Two of these conductors link a drone's battery socket to its power board, one for each pole.

Interfaces, from the socket's face:
- an M6 stud stands 7 mm out of the socket, which the conductor fits onto;
- the power board's near face is 117.1 mm away and must be supported there; an M6 × 12 screw clamps it through a 6.4 mm hole;
- the two poles lie 20 mm apart, and both pass through one 42 mm opening in a metal frame, in a rubber grommet.

Current is 250 A in a hover and up to 500 A for seconds, at 52 V. The conductor must not warm the board noticeably. It must be possible to tighten it on the stud with a spanner. Damp, chemical mist and vibration are normal. The factory needs 80,000 a year.

The part is conductor, spacer and nut at once, so it is a solid copper hexagon, 11 mm across flats and 117.1 mm long. The flats take the spanner.

Its 105 mm² carry 500 A at 4.8 A/mm²; round the tapped holes 77 mm² are left, at 6.5 A/mm². With 30 mm of the length reckoned at that smaller section, the resistance is 0.0172 × (0.087 / 105 + 0.030 / 77) = 21 µΩ, which gives 1.3 W at 250 A and 5.2 W at the peak. Aluminium of this size would lose about 1.6 times as much.

Bar is sawn and faced to length; no other shaping is needed. Each end is tapped M6, 12 mm deep: one takes the stud, the other the board's screw. Current passes through the flat end faces, which stay uncoated. Against vibration, both threads get a locking compound, kept off these faces, and the board's screw a conical washer under its head.

With their flats toward each other the posts stand 9 mm apart. But each stops on its stud at any angle, so the least gap is corner to corner: 20 − 12.7 = 7.3 mm. Powder coating on everything but the ends insulates them from each other and from the frame. It adds about 0.15 mm across the flats, which can keep an 11 mm spanner off, and the spanner would scrape it. So the last 10 mm of the flats at the board's end are masked too, and brushed with lacquer once the post is tight; the end face stays clean.

The model, in CadQuery:

```python
"""Bus post. 105 mm2 of copper, screwed onto the socket's stud and bolted to the power board; coated but for its ends."""

import math
import cadquery as cq

HALF_BAY = 291
MEMBER_Y = 44
BATTERY_Y = 160
PLUG_Y = 94
BRACKET_T = 1.9
BRACKET_FOOT = 5
BRACKET_Y = BRACKET_T - BRACKET_FOOT - MEMBER_Y
POST_AF = 11
STANDOFF = 8
TAIL_PILLAR = 40
PITCH = {3: 0.5, 4: 0.7, 5: 0.8, 6: 1, 8: 1.25}


def tan(angle):
    return math.tan(math.radians(angle))


def tapped(size, tap_depth):
    """Drilled holes with their 118 degree points; threads at the major diameter."""
    r = round(size - PITCH[size] + 0.01, 1) / 2
    depth = tap_depth + 3 * PITCH[size]
    return (
        cq.Workplane("XZ")
        .polyline([
            (0, 0),
            (0, depth + r / tan(59)),
            (r, depth),
            (r, tap_depth),
            (size / 2, tap_depth),
            (size / 2, 0),
        ])
        .close()
        .revolve(360, (0, 0, 0), (0, 1, 0))
    )


SOCKET_BACK = 15
POST_L = HALF_BAY - BRACKET_Y + STANDOFF + TAIL_PILLAR - BATTERY_Y - PLUG_Y - SOCKET_BACK
POST_HOLE = tapped(6, 12)

post = (
    cq.Workplane("XY")
    .polygon(6, 2 * POST_AF / math.sqrt(3))
    .extrude(POST_L)
    .cut(POST_HOLE)
    .cut(POST_HOLE.mirror("XY", (0, 0, POST_L / 2)))
)

result = post
```
